Under a perforated welding table, this nut keeps a clamp's post from lifting out, and gloved fingers spin it on and off. The post's shoulder is the datum: it is a flat ring 14.6 mm across, with an M12 x 1.25 stud running 11.5 mm down from it. The stud's first 2 mm are undercut to 10.3 mm across, so its thread ends short of the ring. The nut must stop on that ring and also bear on the sheet round a 16.2 mm hole; the sheet's underside lies 0.2 to 1.0 mm above the ring. Another clamp may stand 50 mm away, and nothing may reach more than 14 mm below the ring. One edge of the nut takes 3.8 kN. On 12 mm plate the nut sits 7.5 mm lower, on 3 mm of full thread, and is pulled with 7.7 kN, or 14.6 kN if the user overtightens. Yearly need: 24,000.

Two jobs shape this nut: bearing close round the hole, and turning easily by hand. A 21 mm boss does the first. Its flat face, 20.2 mm across, leaves a 2 mm ring of contact outside a 16.2 mm hole. The boss stands 2 mm proud, so the rim stays clear of the sheet and fingers can get round it.

The rim is 40 mm across its knurl, which leaves 10 mm to a neighbour's nut. The 12 mm plate sets the nut's height. Sitting 7.5 mm lower there, a nut 11.5 mm high, which would cover the whole stud, would reach 19 mm below the ring, 5 mm too far. At 6.5 mm high, with a 4.5 mm rim under the boss, the nut reaches 14 mm and just keeps the limit. It still takes in the 4 mm of stud left below the plate, though on the sheet it lets the stud's end stand out by 5 mm, to 11.5 mm below the ring. It is threaded right through and lightly countersunk at both faces to lead the stud in.

On 12 mm plate the 3 mm of thread has a shear area of 99 mm², so 7.7 kN gives 78 MPa and 14.6 kN gives 148 MPa. Free-cutting steel should carry that, though the second figure leaves little margin. The shape is round throughout, so it is turned from bar, then zinc plated.

The model, in CadQuery:

```python
"""Thumb nut: z = 0 at its underside. The boss's face, on top, meets the post's ring."""

import cadquery as cq

STUD_D = 12
NUT_D, NUT_T, NUT_CHAMFER = 40, 4.5, 0.8  # rim knurled DIN 82 RAA 0.8, drawn at its crests
BOSS_D, BOSS_H, BOSS_CHAMFER = 21, 2, 0.4
SINK_D, SINK_ANGLE = 12.2, 120  # leads the stud in
NUT_H = NUT_T + BOSS_H  # on 12 mm plate, reaches 14 mm below the ring

nut = (
    cq.Workplane("XY")
    .circle(NUT_D / 2)
    .extrude(NUT_T)
    .edges("%CIRCLE")
    .chamfer(NUT_CHAMFER)
)
nut = nut.union(cq.Workplane("XY").circle(BOSS_D / 2).extrude(NUT_H))
nut = nut.faces(">Z").edges().chamfer(BOSS_CHAMFER)

# the root of the boss
nut = nut.edges(
    cq.selectors.BoxSelector(
        (-BOSS_D / 2 - 1, -BOSS_D / 2 - 1, NUT_T - 0.1),
        (BOSS_D / 2 + 1, BOSS_D / 2 + 1, NUT_T + 0.1),
        boundingbox=True,
    )
).fillet(BOSS_CHAMFER)

nut = nut.faces(">Z").workplane(origin=(0, 0, 0)).cskHole(STUD_D, SINK_D, SINK_ANGLE)
nut = nut.faces("<Z").workplane(origin=(0, 0, 0)).cskHole(STUD_D, SINK_D, SINK_ANGLE)

result = nut
```
